- Braces a towing lug sideways at the bow of a survey float. One is needed on each side, ten a year in all.
- Datum: the corner where the lug's outboard face meets the deck's bow edge.
- Lug: a 5 mm upright plate running fore and aft. At deck level its front edge is 41 mm ahead of the datum.
- Deck: 2.5 mm thick. Its bow edge runs 21 mm outboard from the datum to the deck's corner.
- Load: a bridle pulls the lug 1,500 N forward and 400 N inboard, at a point 44 mm ahead of the deck's edge and 24 mm above the deck.
- Debris and ropes slide past, so nothing should catch them.

The inboard pull bends the lug about the deck's edge with 400 × 44 = 17.6 N m. A plate lying flat in the deck's plane is deep in just that direction, so the gusset fills the corner between lug and deck edge.

- It takes the full 21 mm of deck edge and runs the full 41 mm to the lug's front. If it carried the moment alone, its root would see 17,600 / (2.5 × 21² / 6) = 96 MPa. The lug shares the load, and the proof pull checks the welds.
- It tapers from 21 mm to 2 mm, so a rope slides off, and the blunt tip leaves metal for the weld.
- The material is 2.5 mm 5052-H32, laser-cut and tumbled. That matches the deck's thickness, so both faces lie flush, and one flat piece turned over serves both sides.

CAD program (CadQuery, mm):

```python
"""Gusset."""

import cadquery as cq

SKIN = 2.5
PLATE = 5
DECK_W = 356
LUG_Y = 152
GUSSET_L = 41


gusset = (
    cq.Workplane("XY")
    .polyline([(0, 0), (0, DECK_W / 2 - LUG_Y - PLATE), (-GUSSET_L, 2), (-GUSSET_L, 0)])
    .close()
    .extrude(SKIN)
)

result = gusset
```
